- The handle shaft of a bolt cutter, between a forged steel spigot and a moulded grip. Datum: its front end.
- The spigot reaches 63 mm in. It grips by two rails, 12.96 mm over, as far as 56 mm in; its body is 12.3 × 7.5 mm. Each wide face has a round hollow 1 mm deep, 56 mm in, for locking.
- The grip covers everything from 50 mm back, and ends 178 mm from the datum. It has two barbs, each part of a 5 mm ball, 162 mm back, facing the spigot's wide faces.
- Load: 400 N at the grip's end, in the plane of the rails, with no lasting bend. The tube must not turn or pull off.
- Must be easy to see in grass; rain and mud.
- 100,000 a year, light and cheap.

Bending decides the section. The rails let go 56 mm in, so 400 N acts on a 122 mm lever: 49 N·m. A flat-sided tube of 15.88 × 11.11 mm with a 1.5 mm wall, wide way in the plane of the load, has a section modulus of about 211 mm³. The stress is 231 MPa, against 355 for S355 steel.

The bore comes out at 12.88 mm, a press fit of 0.08 mm on the rails, and the flat sides stop the tube turning. Two dimples 1.3 mm deep are pressed into the spigot's hollows after assembly. At 56 mm back they disappear under the grip, and no tool marks the visible coat.

A 5 mm cross hole 162 mm back takes the barbs, and 9.5 mm of tube remains behind it. The stock section is simply sawn to 174 mm and drilled, with no end forming, which keeps it cheap. An orange powder coat makes it visible and keeps off rust.

The model, in CadQuery:

```python
"""Tube."""

import cadquery as cq

DIMPLE_X, DIMPLE_R, DIMPLE_DEPTH = 56, 3, 1.3  # two dimples under the grip lock the tube on
TUBE_W, TUBE_H, TUBE_R = 15.875, 11.112, 4.5
TUBE_WALL, TUBE_L = 1.5, 174
CATCH_X = 12 - TUBE_L
CATCH_D = 5


def dimples(inset):
    """The two balls that dent the tube's outside or, inset by the wall, its bore."""
    z = TUBE_H / 2 + DIMPLE_R - DIMPLE_DEPTH
    return cq.Workplane("XY").pushPoints([(-DIMPLE_X, 0, z), (-DIMPLE_X, 0, -z)]).sphere(DIMPLE_R + inset)


def tube_form(inset):
    """The tube's outside or, inset by the wall, its bore."""
    return (
        cq.Workplane("YZ")
        .rect(TUBE_W - 2 * inset, TUBE_H - 2 * inset)
        .extrude(-TUBE_L)
        .edges("|X")
        .fillet(TUBE_R - inset)
        .cut(dimples(inset))
    )


catch_hole = cq.Workplane("XY").center(CATCH_X, 0).circle(CATCH_D / 2).extrude(TUBE_H, both=True)

result = tube_form(0).cut(tube_form(TUBE_WALL)).cut(catch_hole)
```
